Fingers and dust must be kept from the counterweight that spins above a 125 mm sanding pad, and this cover does that. It hangs on a ring 75 mm across, with a 0.4 mm chamfer round its lower outer edge; the ring's flat underside is z = 0 and has M3 threads at 90, 210 and 330 degrees and two 4 mm holes, 5 mm deep, at 0 and 180 degrees, all on a 30 mm radius. The counterweight is 45 mm across and reaches down to z = -8.3. The pad's plate is 107 mm wide, with its top at z = -12.5; it orbits by 2.5 mm and can bend up 0.4 mm at its edge. A wrench 40 mm wide and 3 mm thick must get in from the back (90 degrees), with its top at z = -8.5. Stay inside a 115 mm circle. The yearly number is 600, and a simple tool can be paid for.

A thin cup of this width would turn most of a bar into chips, so it is moulded in PA6, which is tough enough for knocks. The wall is 2.2 mm and the sides have 2 degrees of draft.

The skirt is 103 mm across and ends at z = -11. That leaves 1.5 mm to the pad's plate, of which bending takes 0.4 mm. A 49 mm bore clears the counterweight by 2 mm all round.

The crown rises 3.7 mm round the ring and hides the joint. Two tapered pegs reach up into the ring's 4 mm holes and locate the cover while three 3.4 mm holes take the screws.

At the back, a slot 44 mm wide at the rim and 3 mm high admits the wrench. It is open downward and its sides lean at 75 degrees, so it leaves the mould in the same pull as the rest. All holes run along that pull too, and the tool needs no side cores.

CAD program (CadQuery, mm):

```python
"""Shroud. Here z = 0 is the skirt's rim; the ring's underside lies at z = 11."""

import math
import cadquery as cq

BREAK = 0.4  # chamfer on the ring's lower outer edge, which makes room for the fillet in the seat's corner
RING_D = 75
RING_HOLE_R = 30
RING_WRENCH_D = 4
SHROUD_SCREW_CLEAR = 3.4
SHROUD_D, SHROUD_H, SHROUD_SHOULDER, SHROUD_ROUND = 103, 14.7, 11.5, 6
SHROUD_WALL, SHROUD_SEAT, SHROUD_BORE, SHROUD_DRAFT = 2.2, 11, 49, 2
WRENCH_SLOT_W, WRENCH_SLOT_H = 44, 3  # at the back, for a pad wrench up to 40 wide and 3 thick


def polar(r, angle):
    return r * math.cos(math.radians(angle)), r * math.sin(math.radians(angle))


SHROUD_SCREWS = [polar(RING_HOLE_R, 90 + 120 * k) for k in range(3)]
WRENCH_HOLES = [(RING_HOLE_R, 0), (-RING_HOLE_R, 0)]


def shroud_section(wall=0):
    """The shroud's outside filled down to its rim, or with a wall the room within it."""
    lean = math.tan(math.radians(SHROUD_DRAFT))
    skirt, seat = SHROUD_D / 2 - wall, RING_D / 2 + 0.1 + wall
    body = (
        cq.Workplane("XZ")
        .polyline([
            (0, 0), (skirt, 0), (skirt - lean * SHROUD_SHOULDER, SHROUD_SHOULDER - 0.8 * wall),
            (seat + lean * (SHROUD_H - SHROUD_SEAT), SHROUD_H - 1.25 * wall),
            (seat, SHROUD_SEAT - wall), (0, SHROUD_SEAT - wall),
        ])
        .close()
        .revolve(360, (0, 0, 0), (0, 1, 0))
        .edges(cq.selectors.RadiusNthSelector(-2))
        .fillet(SHROUD_ROUND - wall)
    )
    if wall:  # the inside corner under the crown
        return body.edges(cq.selectors.RadiusNthSelector(1)).fillet(wall / 4)
    # the corner of the lock ring's seat
    return body.edges(cq.selectors.RadiusNthSelector(0)).fillet(1.5 * BREAK)


def wrench_slot():
    half = WRENCH_SLOT_W / 2
    top = half - WRENCH_SLOT_H / math.tan(math.radians(75))
    return (
        cq.Workplane("XZ")
        .polyline([(-half, 0), (half, 0), (top, WRENCH_SLOT_H), (-top, WRENCH_SLOT_H)])
        .close()
        .extrude(-SHROUD_D)
    )


holes = (
    cq.Workplane("XY")
    .circle(SHROUD_BORE / 2)
    .pushPoints(SHROUD_SCREWS)
    .circle(SHROUD_SCREW_CLEAR / 2)
    .extrude(SHROUD_H)
)

shroud = shroud_section().cut(shroud_section(SHROUD_WALL)).cut(holes)
for x, y in WRENCH_HOLES:  # locating pegs
    peg = cq.Solid.makeCone(
        RING_WRENCH_D / 2 - 0.15, RING_WRENCH_D / 2 - 0.35, SHROUD_WALL, cq.Vector(x, y, SHROUD_SEAT)
    )
    shroud = shroud.union(cq.Workplane(obj=peg))
shroud = shroud.cut(wrench_slot())

result = shroud
```
